Lower outer shell of a robotic lawn mower, 30,000 a year. Datum: the ground under the middle of the wheel axis; x to the left, y back, z up, in mm.
- Covers the chassis, which reaches from y = -314 at the nose to 193 at the tail.
- Wheels: radius 90, axis at y = 0, z = 90, from x = 157 to 206 on each side. They can drop 7.
- A 2.5 thick cover meets it at a seam that rises from z = 155 at the nose to 224 over the wheels, and falls to about 165 at the tail. Rain must not run in there.
- Four chassis posts take 4.2 mm screws from above, with their tops at about (±107, -252, 146) and (±126, 117, 180).
- A charging port, up to 152 wide and from z = 73 to 109, sits flush in the nose.
- A 33 mm knob, pushed in and turned by hand, comes through the right flank at y = -133, z = 162.
- A guard's top edge lies under the tail at z = 74.6.
- Sun, rain, and knocks by the 8 kg mower at 0.27 m/s.

The shell must stand sun and knocks, and it's a large double-curved skin needed 30,000 times a year, so I mould it in ASA. A knock brings only ½ x 8 x 0.27² = 0.3 J, and a 3.5 mm wall should take that.

The wheel arches have a radius of 101 mm, which leaves 11 mm round the wheels. The flanks swell out to flat fenders at x = ±188 to cover the inner part of each wheel. At the seam a lip stands 4 mm up behind the cover's edge, so water has to climb to get in. Cups hang under the seam at the four posts, and the cover hides their screws.

The walls lean 0.8 degrees for the mould. The port's window and the knob's hole lie across its pull, so each needs a slide. The port gets a 0.4 mm gap all round. The knob's hole runs through a collar and is about 34.5 mm wide at its mouth, enough for the knob to turn and slide freely.

CAD program (build123d, mm):

```python
"""Skirt."""

import math
from functools import cache
from build123d import *

SIDES = (1, -1)
DRAFT = 1.0
AXLE_Z = 90  # wheel axis over the lawn
HOOD_LEVELS = [(145, -315, 205, 181, 11, 33), (190, -283, 173, 172, 14, 30), (235, -240, 133, 143, 16, 27), (280, -179, 81, 78, 19, 24)]
HOOD_TOP = HOOD_LEVELS[-1][0]
LEDGE_TOP, LEDGE_UNDER = 2.8, 4.6  # depths of the lip's outer and inner face under the cover's skin
SEAM_GAP = 0.4
SEAM_LINE = [(-310, 155), (-262, 158), (-205, 166), (-160, 178), (-110, 196), (-68, 211), (-25, 222), (10, 224), (50, 220), (90, 208), (130, 190), (165, 174), (195, 164)]  # (y, z)
CUT_CENTRE = Vector(0, -50, -60)  # the middle of the body, about which rings are scaled; only its y is used
SKIRT_WALL = 3.5
SKIRT_DRAFT = 0.8
NOSE_Y, TAIL_Y = -318, 203
PLAN = [(60, -308), (110, -277), (146, -232), (167, -175), (176, -100), (178, 0), (176, 100), (161, 146), (122, 173), (68, 194)]  # at the hem
HEM_Z, LEG_Z, PAN_Z, PAN_BACK = 75, 53, 58, -165
NOSE_ARCH, CHEEK = [(0, 61.5), (40, 57), (72, 44.5)], [(80, 44.5), (89, 53), (113, 56), (140, PAN_Z)]  # the lower edge seen from the front (x, z)
CREASE_LINE = [(-320, 137), (-270, 138), (-225, 143), (-180, 151), (-140, 159), (-90, 168), (0, 176), (90, 156), (145, 136), (205, 132)]  # (y, z)
ARCH_R, ARCH_BAND, FENDER_X, FLARE_REACH, LEG_SPLAY = 101, 12, 188, 55, 1.5
SKIRT_WELLS = (35, 143)  # degrees round from the nose
SURROUND = [(61, 73), (79, 97), (68, 109)]  # corners of its left half (x, z)
KNOB_Y = -133
KNOB_Z = 162
KNOB_D = 33
COLLAR_X = 169
LARGE = dict(pilot=3.3, clear=4.6, boss=9)  # ST4.2


def tan(degrees):
    return math.tan(math.radians(degrees))


def both(rows):
    """Each row of the left side, and its mirror image."""
    return [(side * row[0], *row[1:]) for row in rows for side in SIDES]


def along(table, x):
    """The value at x of a fair curve through the table's (x, value) rows."""
    k = min(max(sum(row[0] <= x for row in table) - 1, 0), len(table) - 2)
    rate = lambda i: (table[min(i + 1, len(table) - 1)][1] - table[max(i - 1, 0)][1]) / (table[min(i + 1, len(table) - 1)][0] - table[max(i - 1, 0)][0])
    (x0, a), (x1, b) = table[k:k + 2]
    t, h = (x - x0) / (x1 - x0), x1 - x0
    return (1 + 2 * t) * (1 - t) ** 2 * a + t * (1 - t) ** 2 * h * rate(k) + t * t * (3 - 2 * t) * b + t * t * (t - 1) * h * rate(k + 1)


def post(x, y, z0, z1, d, draft=0.0):
    """An upright round, d across at z0, that narrows toward z1 by the draft."""
    plane = Plane((x, y, z0), x_dir=(1, 0, 0), z_dir=(0, 0, z1 - z0))
    high = abs(z1 - z0)
    return Solid.make_cone(d / 2, d / 2 - high * tan(draft), high, plane) if draft else Solid.make_cylinder(d / 2, high, plane)


def rod(start, way, length, d, draft=0.0):
    """A round from start along way, d across at its start, that narrows by the draft."""
    plane = Plane(start, z_dir=way)
    return Solid.make_cone(d / 2, d / 2 - length * tan(draft), length, plane) if draft else Solid.make_cylinder(d / 2, length, plane)


def slab(points, plane, start, end):
    """A polygon on the plane, extruded from start to end along its normal."""
    face = Face(Wire.make_polygon([plane.offset(start).from_local_coords(p) for p in points]))
    return Solid.extrude(face, plane.z_dir * (end - start))


def closed_curve(points, steps):
    """A closed fair curve that starts square to the centre line."""
    start = (points[1] - points[-1]) / (2 * steps[1])
    return Edge.make_spline(points, [start, start], periodic=True, parameters=steps, scale=False).geom_adaptor()


def arcs(points, steps=None, parts=8):
    """A closed fair curve through the points, in so many parts."""
    steps = steps or list(range(len(points) + 1))
    curve, marks, closed = closed_curve(points, steps), [len(points) * k // parts for k in range(parts + 1)], [*points, points[0]]
    return [Edge.make_spline(closed[a:b + 1], [Vector(curve.DN(steps[k], 1)) for k in (a, b)], parameters=steps[a:b + 1], scale=False) for a, b in zip(marks, marks[1:])]


def loop(points, steps=None, parts=8):
    return Wire(arcs(points, steps, parts))


def level(points, z, size=1.0):
    """The ring seen from above, laid flat at z and scaled about the middle of the body."""
    return [Vector(p.X * size, CUT_CENTRE.Y + (p.Y - CUT_CENTRE.Y) * size, z) for p in points]


def solid_of(faces):
    solid = Solid(Shell(faces))
    return solid if solid.volume > 0 else Solid(solid.wrapped.Reversed())


def stack(*runs):
    """A solid lofted through runs of rings: smooth within a run, creased from one run to the next. The first and last rings are flat."""
    faces = [face for run in runs if len(run) > 1 for face in Shell.make_loft([loop(points) for points in run]).faces()]
    faces += [Face.make_surface_from_curves(*pair) for p, q in zip(runs, runs[1:]) if p[-1] is not q[0] for pair in zip(arcs(p[-1]), arcs(q[0]))]
    return solid_of([Face(loop(runs[0][0])), *faces, Face(loop(runs[-1][-1]))])


def turns(count):
    """Angles round the body, from the nose over the left side."""
    return [2 * math.pi * k / count for k in range(count)]


def normal(surface, t, v):
    return (surface(t + 0.002, v) - surface(t - 0.002, v)).cross(surface(t, v + 0.002) - surface(t, v - 0.002)).normalized()


def hood_point(t, z):
    shares = [math.prod((z - other[0]) / (row[0] - other[0]) for other in HOOD_LEVELS if other is not row) for row in HOOD_LEVELS]
    nose, tail, half, egg, full = (sum(s * row[i] for s, row in zip(shares, HOOD_LEVELS)) for i in range(1, 6))
    back = -math.cos(t)
    return Vector(half * math.sin(t) * (1 + egg / 100 * back + full / 100 * back ** 2), (nose + tail + (tail - nose) * back) / 2, z)


@cache
def seam_z(t):
    z = SEAM_LINE[0][1]
    for _ in range(12):
        z = along(SEAM_LINE, hood_point(t, z).Y)
    return z


def under_skin(t, z, depth):
    return hood_point(t, z) - normal(hood_point, t, z) * depth


def seam_ring(rise, depth, count):
    return [under_skin(t, seam_z(t) + rise, depth) for t in turns(count)]


def hood_rings(depth, rise=SEAM_GAP / 2):
    """The hood's surface at a depth under the skin, from the seam to the top."""
    return [[under_skin(t, seam_z(t) + rise + (HOOD_TOP - seam_z(t) - rise) * k / 6, depth) for t in turns(40)] for k in range(7)]


def hood_lid(rings, depth):
    return [level(rings[-1], HOOD_TOP + 12 - depth, 0.6)]


@cache
def under_hood(depth):
    rings = hood_rings(depth)
    return stack([level(rings[0], 100)], rings, hood_lid(rings, depth))


def skirt_seat(degrees):
    t = math.radians(degrees)
    lip, way = under_skin(t, seam_z(t) + 4, LEDGE_UNDER), normal(hood_point, t, seam_z(t))
    at = lip - Vector(way.X, way.Y).normalized() * 5.8
    return round(at.X, 1), round(at.Y, 1), round(seam_z(t) - 9)


SKIRT_SCREWS = both([skirt_seat(degrees) for degrees in SKIRT_WELLS])


def plan_point(t, inset=0.0, z=HEM_Z):
    """The skirt's outline at the hem, moved in by inset."""
    middle, half = (NOSE_Y + TAIL_Y) / 2, (TAIL_Y - NOSE_Y) / 2
    widths = [(y, x / math.sqrt(1 - ((y - middle) / half) ** 2)) for x, y in PLAN]
    at = lambda a: Vector(math.sin(a) * along(widths, middle - half * math.cos(a)), middle - half * math.cos(a), z)
    return at(t) + Vector(0, 0, 1).cross(at(t + 0.002) - at(t - 0.002)).normalized() * inset


@cache
def skirt_station(t):
    """Foot, crease and seam of the skirt at one angle."""
    crease = along(CREASE_LINE, plan_point(t).Y)
    return (*(plan_point(t, (z - HEM_Z) * tan(SKIRT_DRAFT), z) for z in (LEG_Z - 12, crease)), hood_point(t, seam_z(t) - SEAM_GAP / 2))


def flared(p, seam):
    """The skirt swells toward the wheel arch, a little past the flat of the fender."""
    far = math.hypot(p.Y, max(p.Z - AXLE_Z, 0)) + min(p.Z - AXLE_Z, 0) * tan(LEG_SPLAY) - ARCH_R - ARCH_BAND
    room, up = FENDER_X - abs(p.X), max(seam.Z - p.Z, 1e-6) * 1.2
    if far >= 0:
        swell = room * max(1 - far / FLARE_REACH, 0) ** 2 * up / (up + far)
    else:
        swell = room + 9 * math.tanh(-far * room * (2 / FLARE_REACH + 1 / up) / 9)
    return p + Vector(math.copysign(swell, p.X), 0, 0)


def wall_point(t, v):
    foot, crease, seam = skirt_station(t)
    return flared(foot + (crease - foot) * v, seam)


def shoulder_point(t, v):
    foot, crease, seam = skirt_station(t)
    return flared(crease + (seam - crease) * v, seam)


SKIRT_POINTS = 112


@cache
def skirt_rings(depth):
    """Rings of the upright wall and of the shoulder above the crease, at a depth under the skin."""
    ring = lambda surface, v: [surface(t, v) - normal(surface, t, v) * depth if depth else surface(t, v) for t in turns(SKIRT_POINTS)]
    pairs = [(wall_point(t, 1), normal(wall_point, t, 1), normal(shoulder_point, t, 0)) for t in turns(SKIRT_POINTS)]
    crease = [p - (a + b) * (depth / (1 + a.dot(b))) for p, a, b in pairs]
    top = 0.72 if depth else 1
    wall = [ring(wall_point, k / 6) for k in range(6)]
    return [level(wall[0], LEG_Z - 12), *wall[1:], crease], [crease, *(ring(shoulder_point, top * k / 5) for k in range(1, 6))]


def fender_slab(inset):
    """All that lies between the flats of the two fenders."""
    x = lambda z: FENDER_X - inset - (z - AXLE_Z) * tan(SKIRT_DRAFT)
    return slab([(x(0), 0), (x(320), 320), (-x(320), 320), (-x(0), 0)], Plane.XZ, -400, 400)


@cache
def skirt_outside():
    wall, shoulder = skirt_rings(0)
    lip = [[seam_ring(rise, depth, SKIRT_POINTS)] for rise, depth in ((-SEAM_GAP / 2, LEDGE_TOP), (4, LEDGE_TOP), (4, LEDGE_UNDER + 3))]
    return stack(wall, shoulder, *lip, [level(lip[-1][0], 232, 0.7)]) & fender_slab(0)


@cache
def skirt_room():
    wall, shoulder = skirt_rings(SKIRT_WALL)
    lip = [[seam_ring(rise, depth, SKIRT_POINTS)] for rise, depth in ((-2, LEDGE_UNDER), (7, LEDGE_UNDER))]
    return stack([level(wall[0], LEG_Z - 16)], wall, shoulder, *lip, [level(lip[-1][0], 240, 0.95)]) & fender_slab(SKIRT_WALL)


def hem():
    """All that lies under the skirt's lower edge and in its wheel arches."""
    leg = lambda side, z: (side * (ARCH_R + (AXLE_Z - z) * tan(LEG_SPLAY)), z)
    with BuildPart() as below:
        with BuildSketch(Plane.YZ):
            with BuildLine():
                Polyline(leg(-1, AXLE_Z), leg(-1, LEG_Z), (-116, LEG_Z), (-136, PAN_Z - 0.5), (PAN_BACK, PAN_Z), (-230, PAN_Z), (-230, 0), (320, 0), (320, HEM_Z), leg(1, HEM_Z), leg(1, AXLE_Z))
                ThreePointArc(leg(1, AXLE_Z), (0, AXLE_Z + ARCH_R), leg(-1, AXLE_Z))
            make_face()
        extrude(amount=300, both=True)
        with BuildSketch(Plane.XZ.offset(230)):
            with BuildLine():
                Spline(*both(NOSE_ARCH)[:1:-2], *NOSE_ARCH)
                for side in SIDES:
                    Polyline([(side * x, z) for x, z in (NOSE_ARCH[-1], *CHEEK, (300, PAN_Z), (300, 0), (0, 0))])
            make_face()
        extrude(amount=120)
    return below.part


def surround_outline(grow=0.0):
    (x0, z0), (x1, z1), (x2, z2) = SURROUND
    with BuildSketch(Plane.XZ) as outline:
        Polygon((x0, z0), (x1, z1), (x2, z2), (-x2, z2), (-x1, z1), (-x0, z0), align=None)
        fillet([v for v in outline.vertices() if v.Y > z0 + 1], 11)
        fillet([v for v in outline.vertices() if v.Y < z0 + 1], 4)
        if grow:
            offset(amount=grow)
    return outline.sketch.face()


def port_window():
    return Solid.extrude(surround_outline(SEAM_GAP).moved(Pos(0, -292, 0)), (0, -100, 0))


def knob_collar():
    return rod((-150, KNOB_Y, KNOB_Z), (-1, 0, 0), COLLAR_X - 150, KNOB_D + 7, 2)


def knob_hole():
    return rod((-260, KNOB_Y, KNOB_Z), (1, 0, 0), 112, KNOB_D + 3.4, 0.6)


def skirt_lugs():
    """Cups that hang under the seam, for the screws into the chassis."""
    return [post(x, y, seat - 3, seat + 20, 15, -DRAFT) & under_hood(LEDGE_TOP + 0.6) for x, y, seat in SKIRT_SCREWS]


def skirt_lug_rooms():
    return [post(x, y, seat, seat + 30, 10, -DRAFT).fuse(post(x, y, seat - 3.5, seat + 1, LARGE["clear"])) for x, y, seat in SKIRT_SCREWS]


with BuildPart() as skirt:
    add(skirt_outside())
    add(knob_collar())
    add(skirt_room(), mode=Mode.SUBTRACT)
    add(hem(), mode=Mode.SUBTRACT)
    add(skirt_lugs())
    add([*skirt_lug_rooms(), port_window(), knob_hole()], mode=Mode.SUBTRACT)

result = skirt.part
```
